On a lift carriage, each belt's two ends are joined out in the open at the top of the column. The joint is then lowered inside and pulled tight against the carriage. Your part is the plate that the belt is clamped to.

Take the middle of the plate's belt side as datum, y along the belt.

- A toothed clamp, 49 × 130 mm, sits on the belt side with eight M4 screws at x = ±20, y = ±16 and ±48. The belt is 30 mm wide and its back lies flat on the plate.
- The carriage's slider meets the other side, 8 mm away. Two M8 screws come through it at x = 0, y = ±19, and reach 7.5 mm past its face. They must not touch the belt.
- On its way down the joint passes an opening 52 mm wide.

The belt pulls with up to 1,800 N along y. We need 600 a year.

The M8 screws have to find their thread in this plate, in only 8 mm. That calls for steel: S235, laser-cut, drilled, tapped and zinc-plated. Only the outline is cut by laser: the M4 threads' 3.3 mm core holes are too small for it in 8 mm plate, so all ten holes are drilled.

The belt's pull goes into the slider by friction. At a coefficient of 0.15, two screws must each clamp with 1,800 / (2 × 0.15) = 6 kN. Over 7.5 mm of thread about 113 mm² is sheared, which makes 53 MPa. Aluminium would have less in hand, and these threads are used again at each belt change.

The holes are tapped right through, and the screws end 0.5 mm below the belt side, so the belt's back lies on a flat face. The clamp's eight M4 holes are tapped through as well.

The outline repeats the clamp's, 49 × 130 mm with 2 mm corners. It supports the belt over the whole joint, and passes the 52 mm opening with 1.5 mm on each side.

CAD program (build123d, mm):

```python
"""Belt anchor. Both ends of a lift belt are clamped on it in plain view, outside the column; two screws through the slider's neck then draw it on."""

import math
from build123d import *

def grid(firsts, seconds):
    return [(a, b) for a in firsts for b in seconds]


SLIDER_HALF = 24.5
LIFT_CLAMP = (130, 14)
LIFT_CLAMP_HOLES = grid((20, -20), (-48, -16, 16, 48))
ANCHOR_T = 8
ANCHOR_HOLES = grid((0,), (19, -19))
PLANE = {"x": Plane.YZ, "y": Plane.XZ, "z": Plane.XY}
WAY = {"x": Vector(1, 0, 0), "y": Vector(0, 1, 0), "z": Vector(0, 0, 1)}
CUT = Mode.SUBTRACT


def across(axis, at):
    """The sketch plane square to an axis; its coordinates are the other two, in the order x, y, z."""
    return PLANE[axis].offset(-at if axis == "y" else at)


def outline(*points):
    """A sketch through (a, b) corners; (a, b, radius) rounds that corner."""
    turns = []
    for before, here, after in zip(points[-1:] + points[:-1], points, points[1:] + points[:1]):
        p, radius = Vector(*here[:2]), here[2] if len(here) > 2 else 0
        back, on = (Vector(*before[:2]) - p).normalized(), (Vector(*after[:2]) - p).normalized()
        half = math.radians(back.get_angle(on)) / 2
        reach = radius / math.tan(half) if radius else 0
        turns.append((p + back * reach, radius and p + (back + on).normalized() * (radius / math.sin(half) - radius), p + on * reach))
    with BuildSketch() as sketch:
        with BuildLine():
            for (start, middle, end), (following, _, _) in zip(turns, turns[1:] + turns[:1]):
                if (end - start).length > 1e-6:
                    ThreePointArc(start, middle, end)
                if (following - end).length > 1e-6:
                    Line(end, following)
        make_face()
    return sketch.sketch


def window(a0, a1, b0, b1, radius=0):
    return outline((a0, b0, radius), (a1, b0, radius), (a1, b1, radius), (a0, b1, radius))


def slab(axis, start, end, sketch, mode=Mode.ADD):
    extrude(across(axis, min(start, end)) * sketch, amount=abs(end - start), dir=WAY[axis], mode=mode)


def rods(axis, start, end, d, spots=((0, 0),), mode=Mode.ADD):
    with Locations(*[across(axis, (start + end) / 2).location * Pos(*spot) for spot in spots]):
        Cylinder(d / 2, abs(end - start), mode=mode)


def holes(axis, start, end, d, spots=((0, 0),)):
    rods(axis, start, end, d, spots, CUT)


with BuildPart() as anchor:
    slab("z", 0, ANCHOR_T, window(-SLIDER_HALF, SLIDER_HALF, -LIFT_CLAMP[0] / 2, LIFT_CLAMP[0] / 2, 2))
    holes("z", 0, ANCHOR_T, 4, LIFT_CLAMP_HOLES)
    holes("z", 0, ANCHOR_T, 8, ANCHOR_HOLES)

result = anchor.part
```
